Wanted: the plate that closes the top of a toy car's caster fork and joins it to the swivel bearing.

Everything is measured from the swivel axis, x along the fork.

1. The bearing has a journal 4 mm in diameter and 2.75 mm long. Above it is an 8 mm flange, on which the plate bears; a collar is fitted below. The plate turns freely and keeps 0.25 mm of play in height.
2. Two upright cheeks, 2.5 mm thick, stand below at y ±7.3. Each has two tabs, 2.3 mm wide and 2 mm high, at x ±3.55.
3. A 2.3 mm tapping screw with a 5 mm head goes down into each cheek at x 0.
4. When a child leans on the car, the cheeks push up with 7 N each, and the fork's tilt presses the plate against the journal with 14 N along x.
5. The plate keeps the cheeks square to each other.

A child assembles it with a screwdriver. 30,000 a year.

The journal's 2.75 mm less 0.25 mm of play leaves 2.5 mm of thickness, a standard plywood sheet. The plate is flat with holes only, so it is laser-cut and left bare.

The middle hole is 4.2 mm, which gives 0.2 mm of play on the journal. Four slots of 2.5 × 2.7 mm take the cheeks' tabs. Two tabs in line stop each cheek from twisting round its screw, and that keeps the fork square. The 2 mm tabs end below the upper face, so the screw heads sit flat on the wood. The screws pass through 2.4 mm holes.

The outline is 12 × 23 mm with 2 mm corners. That leaves 2.85 mm of wood outside the slots at the ends, but only 1.2 mm along the sides and 1.1 mm between slots and screw holes, which are the plate's most delicate places.

Bending is highest across the middle hole, where 7.8 mm of width is left. Even with the flange's support taken at the axis, 7 N × 7.3 mm gives 6 × 51 / (7.8 × 2.5²) = 6.3 MPa. The journal presses on the hole with 14 / (4 × 2.5) = 1.4 MPa.

The part in CadQuery (millimetres):

```python
"""Top bridge. Above the cheeks; it turns on the bush's journal"""

import cadquery as cq

PLY = 2.5  # basswood model plywood
TAB_PLAY = 0.2
SCREW_HOLE = 2.4
SHAFT_D = 2
RUN_HOLE = 2.2  # the car's hole for a 2 mm shaft; this plate only takes over its play
RUN_PLAY = RUN_HOLE - SHAFT_D
CHEEK_Y = 7.3
CHEEK_TAB, CHEEK_TAB_X = 2.3, 3.55  # a tab on each side of each screw keeps the fork square
JOURNAL_D = 4
BRIDGE, BRIDGE_CORNER_R = (12, 23), 2
SIDES = (-1, 1)


def both_sides(x, y):
    return [(x, side * y) for side in SIDES]


swivel_hole = JOURNAL_D + RUN_PLAY

plate = (
    cq.Workplane("XY")
    .box(*BRIDGE, PLY, centered=(True, True, False))
    .edges("|Z")
    .fillet(BRIDGE_CORNER_R)
)
holes = (
    cq.Workplane("XY")
    .circle(swivel_hole / 2)
    .pushPoints(both_sides(0, CHEEK_Y))
    .circle(SCREW_HOLE / 2)
    .extrude(PLY)
)
tab_slots = (
    cq.Workplane("XY")
    .rarray(2 * CHEEK_TAB_X, 2 * CHEEK_Y, 2, 2)
    .rect(CHEEK_TAB + TAB_PLAY, PLY + TAB_PLAY)
    .extrude(PLY)
)

result = plate.cut(holes).cut(tab_slots)
```
